- Closes the far end of a ball screw slide and carries the screw's free bearing.
- Datum: the rail's end face and the screw's axis, 32 mm above the machine bed.
- Bearing 8 × 22 × 7 mm, starting 0.5 mm beyond the rail. It must move 0.2 mm outward as the screw warms. The shaft ends 10 mm from the rail and carries a 12 mm clip.
- Rail: four M4 threads at ±37.5 mm, 9 and 27 mm below the axis; two 3 mm dowels at ±37.5 mm, 20.5 mm below.
- Lid: rests 28 mm above the axis, with M4 screws at ±37 mm, 8 mm from the rail. The underside of its raised middle is at 32 mm. Inside, the lid is 84 mm wide, and its raised middle 61.7 mm at the foot and 50.7 mm at the top.
- Two buffers with M4 studs 6 mm long, at ±25 mm, 3 mm above the axis. They stop 42 kg at 500 mm/s.
- A grease nozzle must pass through at 22.25 mm above the axis.
- Workshop dust; 600 a year.

The bearing has to float, so its 22 mm seat is 9 deep: the ring fills it from 0.5 to 7.5 mm and 1.5 mm stays free behind. An 18 mm relief goes on to 11.5 mm, clearing the clip and the shaft's end. In a 13 mm plate that leaves a 1.5 mm skin against dirt.

I mill it from 6061 and anodise it. Bearing seat and dowel holes are cut from the rail's side in one set-up, because their distance decides whether the screw runs true.

The outline ends 1 mm above the bed, so that only the rail bears there. Its top follows the lid: flat shoulders at 28 mm take the screws, and a crown to 31.5 mm closes the raised middle with 0.5 mm to spare above it and about 1.3 mm along its slopes. A 12 mm port lets the grease nozzle through above the bearing.

The model, in CadQuery:

```python
"""End plate. Carries the free bearing and the cover's far end. Origin on the screw's axis, at the rail."""

import cadquery as cq

PITCH = {2.5: 0.45, 3: 0.5, 4: 0.7, 5: 0.8, 6: 1.0}  # ISO metric coarse
CLEAR = {3: 3.4, 4: 4.5, 6: 6.6}
EDGE, SMALL_EDGE = 0.5, 0.3  # edge breaks and lead-ins
COVER_TAP = 7.5
AXIS_Z = 32
BOLT_X, BOLT_ZS = 37.5, (5, 23)
PIN_Z = 11.5
PIN_D = 3
PIN_DEPTH = 7
PIN_FIT = 0.02  # the dowels are tight in the rail, and hold the bearing seat within 0.01 of its place
HOUSING_W = 83
HOUSING_H = 62
END_T = 13
END_CROWN_W, END_CROWN_FOOT_W, END_CROWN_H, END_CROWN_R = 48, 57, 3.5, 5
FREE_OD = 22
FREE_SEAT, FREE_RELIEF_D, FREE_RELIEF = 9, 18, 11.5
PORT_D = 12  # a grease gun reaches the nipple through it, with the carriage at this end
COVER_T = 2
SHOULDER_Z = 62
COVER_SCREW_X = 37
COVER_SCREW_IN = 5
SEAT_Z = SHOULDER_Z - COVER_T
BLOCK_Z1 = 50
BRIDGE_Z = 58.5
BUFFER_X = 25
BUFFER_Z = 35
BUFFER_TAP = 7.5
NIPPLE_Z = (BLOCK_Z1 + BRIDGE_Z) / 2


def pair(x, y=0):
    return [(-x, y), (x, y)]


def mirrored(half):
    return half + [(-x, z) for x, z in reversed(half)]


BOLT_HOLES = [p for z in BOLT_ZS for p in pair(BOLT_X, z - AXIS_Z)]
PIN_HOLES = pair(BOLT_X, PIN_Z - AXIS_Z)
BUFFER_HOLES = pair(BUFFER_X, BUFFER_Z - AXIS_Z)


def front(y):
    """A face that looks toward the rail."""
    return cq.Plane(origin=(0, y, 0), xDir=(1, 0, 0), normal=(0, -1, 0))


def back(y):
    """A face that looks away from the rail."""
    return cq.Plane(origin=(0, y, 0), xDir=(-1, 0, 0), normal=(0, 1, 0))


def top(z):
    return cq.Plane(origin=(0, 0, z), xDir=(1, 0, 0), normal=(0, 0, 1))


def holes(body, face, spots, d, depth, lead_in=0):
    centres = body.copyWorkplane(cq.Workplane(face)).pushPoints(spots)
    if lead_in:
        return centres.cskHole(d, d + 2 * lead_in, 90, depth)
    return centres.hole(d, depth)


def bore(body, face, d, depth, lead_in=0):
    return holes(body, face, [(0, 0)], d, depth, lead_in)


def core_depth(d, depth):
    return depth + 2 * PITCH[d]


def drilled(body, face, spots, d, depth, lead_in=0):
    """Blind holes that end in the drill's point."""
    point_h = 0.3 * d
    point = cq.Solid.makeCone(0, d / 2, point_h, pnt=cq.Vector(0, 0, -depth - point_h))
    points = cq.Workplane(face).pushPoints(spots).eachpoint(lambda loc: point.moved(loc), True)
    return holes(body, face, spots, d, depth, lead_in).cut(points)


def tapped(body, face, spots, d, depth):
    body = holes(body, face, spots, d, depth)
    return drilled(body, face, spots, d - PITCH[d], core_depth(d, depth))


def end_outline():
    """Square below, with a crown that closes the cover's."""
    side, foot, seat = HOUSING_W / 2, -HOUSING_H / 2, SEAT_Z - AXIS_Z
    return mirrored([(side - EDGE, foot), (side, foot + EDGE), (side, seat - EDGE), (side - EDGE, seat),
                     (END_CROWN_FOOT_W / 2, seat), (END_CROWN_W / 2, seat + END_CROWN_H)])


plate = (
    cq.Workplane("XZ")
    .polyline(end_outline())
    .close()
    .extrude(-END_T)
    .edges("|Y")
    .filter(lambda e: abs(abs(e.Center().x) - END_CROWN_FOOT_W / 2) < 0.01)
    .fillet(END_CROWN_R)
)
plate = bore(plate, front(0), FREE_OD, FREE_SEAT, EDGE)
plate = bore(plate, front(0), FREE_RELIEF_D, FREE_RELIEF)
plate = holes(plate, front(0), BOLT_HOLES, CLEAR[4], END_T)
plate = holes(plate, back(END_T), [(0, NIPPLE_Z - AXIS_Z)], PORT_D, END_T, SMALL_EDGE)
plate = drilled(plate, front(0), PIN_HOLES, PIN_D + PIN_FIT, PIN_DEPTH, SMALL_EDGE)
plate = tapped(plate, front(0), BUFFER_HOLES, 4, BUFFER_TAP)
plate = tapped(plate, top(SEAT_Z - AXIS_Z), pair(COVER_SCREW_X, END_T - COVER_SCREW_IN), 4, COVER_TAP)

result = plate
```
